At the end of a robot's upper arm, a servo must hang square below the bar to drive the forearm. Datum is the centre of the bar's end face.

- The bar is 20 mm square, with M5 nuts in its left and right slots, 11.5 and 25.5 mm back from the end.
- The servo is 46.5 mm long, 28.5 mm along the bar and 34 mm across. Its output axis runs across the arm, 50 mm below the datum. Its long end, 35.25 mm from that axis, points up to the bar.
- The servo has M2.5 threads on its left and right faces, 18 mm below the datum and 11 mm to either side of it along the bar.
- A lead leaves the bar's lower slot 19 mm back; its plug is 9.5 x 3.8 mm.
- The forearm, 28.5 mm deep near the joint, folds back under the bar to 5° past parallel.
- Servo torque is 4.1 N m at stall; its case may reach 60 °C.
- 120 a year, without moulds.

Two pockets at right angles make this a shape for printing. PETG stays firm at 60 °C, where PLA goes soft.

The bar's pocket is 20.3 mm square and 39 mm deep. The servo's is 28.8 x 34.3 mm and 11.75 mm deep, and 4.6 mm of wall is left between the two. Four M5 screws hold the bar. Four M2.5 screws, two a side and 22 mm apart, hold the servo. If they alone took the stall torque, each would carry 4.1 / (2 x 0.022) = 93 N; the pocket's walls help. Those side walls are 4.35 mm thick.

Towards the bar's mouth the underside slopes up from 26.5 to 11 mm below the bar's centre line, which leaves room for the folded forearm. A 12 mm hole lets the lead out with its plug on.

It is printed on its back, with the servo's pocket up. Only the bar's pocket needs support, and that pulls out of its mouth.

CAD program (FreeCAD, mm):

```python
"""Elbow socket. Holds the elbow servo square to the end of the upper arm's bar.

The origin lies on the bar's centre line, 150 mm back from the centre of its end face; x runs along the bar toward that end, z up.
"""

import FreeCAD as App
import Part
from FreeCAD import Vector

UPPER_ARM = 150
ELBOW_OFFSET = 50
FIT = 0.15  # a side, round a bar or a servo in a print
LEAD_IN = 0.6
CLEAR = {2: 2.4, 2.5: 2.9, 3: 3.4, 4: 4.5, 5: 5.5}  # clearance holes
SERVO_L, SERVO_W, SERVO_H = 46.5, 28.5, 34
SERVO_NOSE = 11.25
SERVO_TAIL = SERVO_L - SERVO_NOSE
SERVO_MID = SERVO_NOSE - SERVO_L / 2
CORNER_HOLES = [(SERVO_MID + x, y) for x in (20, -20) for y in (11, -11)]
BAR = 20
UPPER_BAR_END = 150
BEVEL, CABLE_HOLE = 3, 12  # the hole passes a bus plug
LINK_SCREW_TIP = 4.5
LINK_HEAD_BORE = 10
SOCKET_SCREW_L = 14
SOCKET_WIDE = 43
ELBOW_MOUTH, ELBOW_RIM, ELBOW_BACK = 111, -26.5, 14.25
ELBOW_SIDE = [(ELBOW_MOUTH + BEVEL, ELBOW_BACK), (ELBOW_MOUTH, ELBOW_BACK - BEVEL), (ELBOW_MOUTH, -11), (113.5, -15.5), (129, -24.3), (134, ELBOW_RIM),
              (165.3, ELBOW_RIM), (167.3, -20), (167.3, -10), (153, ELBOW_BACK)]
ELBOW_SCREWS, ELBOW_CABLE = (124.5, 138.5), 131


def rectangle(wide, high, z):
    x, y = wide / 2, high / 2
    return Part.makePolygon([Vector(-x, -y, z), Vector(x, -y, z), Vector(x, y, z), Vector(-x, y, z), Vector(-x, -y, z)])


def pocket(mouth, wide, high, deep, lead_in=LEAD_IN):
    """The room of a rectangular pocket with a lead-in; the mouth's normal points out of the piece."""
    flare = Part.makeLoft([rectangle(wide + 2 * lead_in, high + 2 * lead_in, 0), rectangle(wide, high, -lead_in)], True, True)
    room = flare.fuse(Part.makeBox(wide, high, deep, Vector(-wide / 2, -high / 2, -deep)))
    return room.transformed(mouth.toMatrix())


def facing(at, normal, x=(1, 0, 0)):
    x, normal = Vector(*x), Vector(*normal)
    return App.Placement(Vector(*at), App.Rotation(x, normal.cross(x), normal, "ZXY"))


def link_screw_holes(stations, wide, length):
    """The room of the M5 screws that reach the bar's side slots, with their counterbores."""
    room = []
    for x in stations:
        for side in (1, -1):
            out = Vector(0, side, 0)
            room.append(Part.makeCylinder(CLEAR[5] / 2, wide / 2, Vector(x, 0, 0), out))
            room.append(Part.makeCylinder(LINK_HEAD_BORE / 2, wide / 2, Vector(x, side * (LINK_SCREW_TIP + length), 0), out))
    return room


side_points = [Vector(x, -SOCKET_WIDE / 2, z) for x, z in ELBOW_SIDE]
socket = Part.Face(Part.makePolygon(side_points + side_points[:1])).extrude(Vector(0, SOCKET_WIDE, 0))
socket = socket.makeChamfer(BEVEL, [e for e in socket.Edges if abs(e.CenterOfMass.y) > SOCKET_WIDE / 2 - 0.01])
socket = socket.cut(pocket(facing((ELBOW_MOUTH, 0, 0), (-1, 0, 0), (0, 1, 0)), BAR + 2 * FIT, BAR + 2 * FIT, UPPER_BAR_END - ELBOW_MOUTH))
socket = socket.cut(pocket(facing((UPPER_ARM, 0, ELBOW_RIM), (0, 0, -1)), SERVO_W + 2 * FIT, SERVO_H + 2 * FIT, SERVO_TAIL - ELBOW_OFFSET - ELBOW_RIM))
for hole in link_screw_holes(ELBOW_SCREWS, SOCKET_WIDE, SOCKET_SCREW_L):
    socket = socket.cut(hole)
for x, y in CORNER_HOLES[2:]:
    socket = socket.cut(Part.makeCylinder(CLEAR[2.5] / 2, 2 * SOCKET_WIDE, Vector(UPPER_ARM + y, -SOCKET_WIDE, -ELBOW_OFFSET - x), Vector(0, 1, 0)))
socket = socket.cut(Part.makeCylinder(CABLE_HOLE / 2, -ELBOW_RIM, Vector(ELBOW_CABLE, 0, ELBOW_RIM)))

result = socket.removeSplitter()
Part.show(result)
```
